Design the side wall of a palletizing robot's turning frame; the robot is also slung by it.

- Datum: waist axis at the turntable's top; x to the rear, z up. The wall's inner face is 274 mm from the middle.
- Welded to: the turntable, x −322 to 330, its rear corners cut off by 32 mm, so that it ends at x 298 under the wall's outer face; a rear plate at x 310 to 330, which meets the wall from z 45 up; a deck whose top is at z 767.
- Front bulkhead: M8 threads in its edge at x −382.5, z 112 and 322, and on one side of the robot also 452.
- Two sling points at (−275, 617) and (100, 797) for 3.25 t shackles with 19 mm pins. Two of the robot's four may carry all 8 kN.
- A pivot pin with a 46 mm head goes in from outside at (−90, 457).
- Two M6 belt-tension screws at x ±38, z 56. A cover support with a 20 mm spigot at (−5, 202).
- A cover hangs 288 mm from the middle.
- 300 a year.

This wall closes the frame and stiffens it in its own plane, so thin plate is enough: 8 mm S355, laser-cut. It leaves 6 mm to the cover, room for a 5 mm doubler round each sling hole. Plate and doubler then bear 4,000/(19 × 13) = 16 MPa under a shackle pin.

The rear sling point lies above the deck, so the outline rises there in a rounded ear. At the front the top edge slopes down and still leaves 40 mm from the hole's centre to the edge.

Two windows, 290 and 250 mm wide and 290 high, take out nearly 10 kg and give access to the drives. The 63 mm strip between them carries the cover support.

A 70 mm hole lets the pivot pin and its head through. The bulkhead and tension-screw holes are drilled after welding, when the frame has taken its final shape.

The part in CadQuery (millimetres):

```python
"""Side plate, drawn flat: x is the brief's x, and the thickness runs along z.

Heights are drawn along y and measured from the robot's underside, 318 mm below the turntable's top:
every height here, also where a comment calls it z, is the brief's z plus 318.
"""

from math import acos, atan2, cos, hypot, radians, sin
import cadquery as cq

BOTH = (1, -1)  # far side, near side
CLEAR = {3: 3.4, 4: 4.5, 5: 5.5, 6: 6.6, 8: 9, 10: 11, 12: 13.5, 16: 17.5, 20: 22}
AB, CE = 240, 300  # pin distances in the arm's linkage, which place the pivot pin
LEAN, RISE = 7.5, 4.5  # uprights from plumb, forearm from level
A_X, D_Z = 178, 775
D_X = A_X + AB * sin(radians(LEAN)) - CE * cos(radians(RISE))
BASE_T = 20
DECK_T = 10
FOOT_Z = BASE_T + DECK_T
FOOT_T = 25
SHELL_Z = FOOT_Z + FOOT_T
SHELL_H = 152
TOP_Z = SHELL_Z + SHELL_H
TOP_T = 25
SEAT = 2
RING_Z = TOP_Z + TOP_T - SEAT
RING_H = 70
TABLE_Z, TABLE_T = RING_Z + RING_H - SEAT, 20
FLOOR_Z = TABLE_Z + TABLE_T
STOOL_H = 50
STOOL_T = 12
STOOL_PULLS = [(s * 38, FLOOR_Z + STOOL_H + STOOL_T / 2) for s in BOTH]  # x and z of the screws that tighten the belt
SIDE_T = 8
REAR_X = 310
REAR_T = 20
FRAME_BACK, TABLE_FRONT, TABLE_CORNER = REAR_X + REAR_T, -322, 32
DRIVE_T = 15
TOWER_Z = 1085
FRONT_X = -390
FRONT_Z = (400, 665, 925)
FRONT_TIES = {1: (430, 640, 770), -1: (430, 640)}  # heights of the screws through each side plate
SIDE_TOP = TOWER_Z - 5
SIDE_OUTLINE = [(TABLE_FRONT, FLOOR_Z), (FRAME_BACK - TABLE_CORNER, FLOOR_Z), (FRAME_BACK, FLOOR_Z + 45), (FRAME_BACK, SIDE_TOP),
                (-55, SIDE_TOP), (FRONT_X - 5, FRONT_Z[2]), (FRONT_X - 5, 375)]
SLINGS = [(-275, 935), (100, 1115)]
SLING_HOLE = 28
SLING_D = 64
SIDE_WINDOWS = [(-178, 525, 290, 290), (155, 525, 250, 290)]  # middle x and z, width, height
WELD_GAP = 0.2
KNOB = (-5, 520)

TIE_HOLES = [(FRONT_X + DRIVE_T / 2, z) for z in FRONT_TIES[1]]
PAD_SPIGOT = 20

part = cq.Workplane("XY").polyline(SIDE_OUTLINE).close().extrude(SIDE_T)

# lifting ear: straight flanks, tangent to the round top
ear_x, ear_z = SLINGS[1]
ear_r = SLING_D / 2 + 2
rise = ear_z - SIDE_TOP
angle = atan2(rise, -SLING_D) - acos(-ear_r / hypot(SLING_D, rise))
touch_x, touch_z = ear_r * cos(angle), ear_z + ear_r * sin(angle)
ear = (
    cq.Workplane("XY")
    .moveTo(ear_x - SLING_D, SIDE_TOP)
    .lineTo(ear_x + SLING_D, SIDE_TOP)
    .lineTo(ear_x + touch_x, touch_z)
    .threePointArc((ear_x, ear_z + ear_r), (ear_x - touch_x, touch_z))
    .close()
    .extrude(SIDE_T)
)
part = part.union(ear)

for x, z, width, height in SIDE_WINDOWS:
    window = cq.Workplane("XY").center(x, z).rect(width, height).extrude(SIDE_T).edges("|Z").fillet(40)
    part = part.cut(window)

for points, d in [
    ([(round(D_X), D_Z)], 70),  # lets the reach pin in
    ([KNOB], PAD_SPIGOT + WELD_GAP),
    (SLINGS, SLING_HOLE),
    (STOOL_PULLS, CLEAR[6]),
    (TIE_HOLES, CLEAR[8]),
]:
    part = part.cut(cq.Workplane("XY").pushPoints(points).circle(d / 2).extrude(SIDE_T))

result = part
```
